A two-stage helium refrigerator lifts an estimated 8 W at 14 K from the tip of its smaller cylinder, and this displacer moves the gas there through a bed of fine lead shot that it carries inside. The cylinder bore is 38 mm, but 38.2 mm in the lowest 40 mm, where a bare copper heat station has to give its heat to the gas; counted from the displacer's lower end, which stops 1.5 mm above the station's floor, a link with an M30 x 1.5 plug 13 mm long closes it at 117 mm, and the bed with its felt pads and two 28.4 mm porous discs takes 85 mm. It makes a 25 mm stroke 72 times a minute in any position, with its upper end near 65 K, and 400 are needed each year.

The cold end can lift only a few watts, so the wall between 65 and 14 K must leak next to nothing. Phenolic laminate does that: 484 mm² × 0.0002 W/mm K × 51 K / 85 mm = 0.06 W. It is turned and drilled from the solid, with a 4.65 mm wall round the bed.

The lower end is a closed nose 12 mm thick. Gas can leave only by four 3.5 mm side ports, 14 mm up, and has to run down a gap of 0.2 mm along the copper. Over the stroke the ports travel from 15.5 to 40.5 mm above the floor, so they face bare copper almost all the way. Together they open 38 mm², against 24 mm² in the gap, but from plain ports the gas could enter the gap only round their rims: 4 × π × 3.5 mm × 0.2 mm = 8.8 mm², little more than a third of the gap's own section. A groove 5 mm wide and 1 mm deep therefore runs round the body at the height of the ports, joins them and feeds the gap all round. Gas leaves each port both ways along it, through 4 × 2 × 5 mm² = 40 mm² in all, so the groove doesn't throttle it either.

The lower porous disc rests on a ledge 2.75 mm wide, above a 2 mm recess that gathers the gas. The body is 37.8 mm across. Its length is held to 0.1 mm because of the 1.5 mm end gap.

CAD program (build123d, mm):

```python
"""Second displacer."""

from build123d import *

M30F = (30, 1.5)
BORE_1 = 76
BORE_2 = 38
BODY_2_L = 117
CORE_2 = 28.5
CORE_2_Z = 19
PLAY_2 = 0.2
CAP_THREAD = 16
PLENUM = 2
PLENUM_2 = 23
OUTLET_2 = (3.5, 14)
OUTLET_ANGLES = range(45, 360, 90)
NOSE_T = 12
NOSE_BORE = 12
UP = (Align.CENTER, Align.CENTER, Align.MIN)
TO_RIGHT = Plane.YZ.location


def barrel(z, *steps, mode=Mode.ADD):
    """Round steps upward from z, each given as (diameter, height where it ends)."""
    for d, end in steps:
        with Locations((0, 0, z)):
            Cylinder(d / 2, end - z, align=UP, mode=mode)
        z = end


def bore(z, *steps):
    barrel(z, *steps, mode=Mode.SUBTRACT)


def holes(places, z, *steps):
    with Locations(*places):
        bore(z, *steps)


def groove(inner, outer, middle, width):
    ring = Solid.make_cylinder(outer / 2, width) - Solid.make_cylinder(inner / 2, width)
    add(Pos(0, 0, middle - width / 2) * ring, mode=Mode.SUBTRACT)


def bevel(size, *rims):
    """Chamfers the round edges given as (diameter, z)."""
    rounds = edges().filter_by(GeomType.CIRCLE)
    chamfer([e for e in rounds for d, z in rims if abs(2 * e.radius - d) + abs(e.arc_center.Z - z) < 0.001], size)


def outlets(d, z):
    """Side ports, from which the gas sweeps the narrow gap between displacer and heat station."""
    holes([Pos(0, 0, z) * Rot(0, 0, angle) * TO_RIGHT for angle in OUTLET_ANGLES], 0, (d, BORE_1 / 2))


with BuildPart() as p:
    barrel(0, (BORE_2 - PLAY_2, BODY_2_L))
    bore(NOSE_T, (NOSE_BORE, CORE_2_Z - PLENUM), (PLENUM_2, CORE_2_Z), (CORE_2, BODY_2_L - CAP_THREAD), (M30F[0], BODY_2_L))
    bevel(1, (BORE_2 - PLAY_2, 0))
    groove(BORE_2 - PLAY_2 - 2, BORE_2, OUTLET_2[1], 5)  # joins the ports and feeds the gap all round
    outlets(*OUTLET_2)

result = p.part
```
